An upward-looking camera stands on the roof of an indoor robot and needs a housing. Take the roof's top face and the camera's axis as datum.

The camera body is 40 mm across and 32 high; above it a lens barrel 18 mm across ends at 48 mm. It looks straight up through a round tinted window, 38 mm across and 2 thick, which your part has to hold level with its top, so that dust can be wiped off.

The roof is 1.2 mm sheet. It has three 3.4 mm holes on a 60 mm circle, one of them towards the rear, and screws can come only from inside. Stay within 60 mm of height. People will lean a hand on it: allow 100 N sideways at the top. We need 300 a year.

Everything about this housing is round, and at 300 a year a mould wouldn't pay, so I turn it from 6061 bar in two chuckings.

It is 70 mm across and 53 high, with a 50 mm bore that leaves 5 mm round the camera. The 10 mm wall puts the 60 mm screw circle in its middle. There it has three M3 threads, 9 mm deep, tapped from below, so no screw shows outside.

The lid starts at 48 mm, where the lens ends, and is 5 mm thick. Its 30 mm opening is well clear of the 18 mm barrel. A recess 38.4 mm across and 2 deep takes the window flush, on a ledge about 4 mm wide for the adhesive.

A push of 100 N at the top gives 5,300 N mm. Over the 65 mm from the far edge to a screw that is about 80 N, little for an M3. The outer edges have 0.5 mm chamfers for the hand.

CAD program (build123d, mm):

```python
"""Sensor post."""

from math import cos, radians, sin
from build123d import *

HEIGHT = 1290
ROOF_Z = 1237
EYE_T = 2
POST_D = 70
POST_H = HEIGHT - ROOF_Z
POST_BORE = 50
POST_LID = 5
POST_APERTURE = 30
POST_WINDOW_D = 38
POST_PCD = 60
POST_TAP = 9
ON = (Align.CENTER, Align.CENTER, Align.MIN)
CUT = Mode.SUBTRACT


def ring(diameter, count, start=0):
    return [(diameter / 2 * cos(radians(start + 360 * k / count)), diameter / 2 * sin(radians(start + 360 * k / count))) for k in range(count)]


def outline(points, radii=(), plane=Plane.XY):
    """A polygon with the given radius at each corner."""
    area = sum(a[0] * b[1] - a[1] * b[0] for a, b in zip(points, points[1:] + points[:1]))
    with BuildSketch(plane) as sketch:
        Polygon(*(points if area > 0 else points[::-1]), align=None)
        for point, radius in zip(points, radii):
            if radius:
                fillet(sketch.vertices().sort_by_distance(Vector(*point))[0], radius)
    return sketch.sketch


def lathe(points, radii=()):
    """Half a section, as (radius, z) points."""
    return outline(points, radii, Plane.XZ)


lid, seat = POST_H - POST_LID, POST_H - EYE_T
with BuildPart() as part:
    revolve(lathe([(POST_BORE / 2, 0), (POST_D / 2, 0), (POST_D / 2, POST_H), (POST_WINDOW_D / 2 + 0.2, POST_H), (POST_WINDOW_D / 2 + 0.2, seat),
                   (POST_APERTURE / 2, seat), (POST_APERTURE / 2, lid), (POST_BORE / 2, lid)]))
    chamfer(part.edges().filter_by(GeomType.CIRCLE).group_by(SortBy.RADIUS)[-1], 0.5)
    with Locations(*ring(POST_PCD, 3, 90)):
        Cylinder(3 / 2, POST_TAP, align=ON, mode=CUT)  # M3
        Cylinder(2.5 / 2, POST_TAP + 2, align=ON, mode=CUT)

result = part.part
```
